Design the mast inside a human-shaped serving robot; we need 200 a year. All heights are from the top of its foot plate, to which it is welded.

- 147 and 304: a board plate is screwed to its rear with M5 screws.
- 679: a waist plate is welded round it.
- 1,022: a steel shoulder bar, 25 mm square, passes through crosswise, slid in from the left. Two M6 screws from behind, 12 mm either side of the middle, clamp it and must pull it against something firm.
- 1,058: a cap that carries the head is welded on top.

The tray hangs on the shoulder bar and bends the mast forwards with 30 N·m, and up to 106 N·m when the robot sways over a sill. The body's shells are lowered over the mast through round openings of 84 mm.

A square tube gives flat faces for the board plate and the bar. I take 40 × 40 × 4 mm aluminium, sawn to 1,058 mm. Its diagonal of 57 mm passes the 84 mm openings. Swaying stresses the full section with 106 N·m/6.3 cm³ = 17 MPa.

The window for the shoulder bar is 25.3 mm square, through both side walls. It is set off centre, with its edge level with the inside of the rear wall. The bar thus lies along that wall, and the screws pull it against 4 mm of metal through two 6.6 mm holes. A 1 mm chamfer on the left leads the bar in.

This is the weakest section. Even if the whole moment reached it, the rear wall between the holes would see about 30 MPa. Two 7 mm holes in the rear take M5 rivet nuts, as 4 mm is little thread for aluminium.

The model, in CadQuery:

```python
"""Column."""

import cadquery as cq

PLATE = 6
STEEL_T = 4
CLEAR = {3: 3.4, 4: 4.5, 5: 5.5, 6: 6.6, 8: 9}  # clearance holes, ISO 273
RIVET_NUT = {3: (5, 11), 5: (7, 12)}  # hole, length
CASTOR_H = 66
CHASSIS_Z = CASTOR_H + STEEL_T
PILLAR_L = 100
DECK_LOW = CHASSIS_Z + PILLAR_L
DECK_Z = DECK_LOW + PLATE
COLUMN = 40
COLUMN_WALL = 4
COLUMN_TOP = 1246
FOOT_T = 12
COLUMN_Z = DECK_Z + FOOT_T
BAR = 25
BAR_R = 3
BAR_Z = 1210
BAR_PLAY = 0.3
WINDOW_LEAD_IN = 1
BAR_Y = COLUMN / 2 - COLUMN_WALL - BAR / 2  # it lies against the column's rear wall
SPIGOT_SCREWS = (12, 70)
PANEL_SCREWS = [(0, 335), (0, 492)]
SIDES = (1, -1)  # left, right

COLUMN_L = COLUMN_TOP - COLUMN_Z
COLUMN_HOLES = [(side * SPIGOT_SCREWS[0], BAR_Z - COLUMN_Z) for side in SIDES]
COLUMN_WINDOW = (0, BAR_Y - BAR_PLAY / 2, BAR_Z - COLUMN_Z)
PANEL_NUTS = [(-x, y - COLUMN_Z) for x, y in PANEL_SCREWS]

# the shoulder bar passes through, from the left
window = (
    cq.Workplane("XY")
    .box(2 * COLUMN, BAR + BAR_PLAY, BAR + BAR_PLAY)
    .edges("|X")
    .fillet(BAR_R)
    .translate(COLUMN_WINDOW)
)

rear = cq.Workplane("XZ", origin=(0, COLUMN / 2, 0))

column = (
    cq.Workplane("XY")
    .rect(COLUMN, COLUMN)
    .rect(COLUMN - 2 * COLUMN_WALL, COLUMN - 2 * COLUMN_WALL)
    .extrude(COLUMN_L)
    .cut(window)
    .faces(">X")
    .edges()
    .filter(lambda e: e.Length() < BAR)  # the window's outline
    .chamfer(WINDOW_LEAD_IN)
    .copyWorkplane(rear)
    .pushPoints(COLUMN_HOLES)
    .circle(CLEAR[6] / 2)
    .cutBlind(COLUMN_WALL)
    .copyWorkplane(rear)
    .pushPoints(PANEL_NUTS)
    .circle(RIVET_NUT[5][0] / 2)
    .cutBlind(COLUMN_WALL)
)

result = column
```
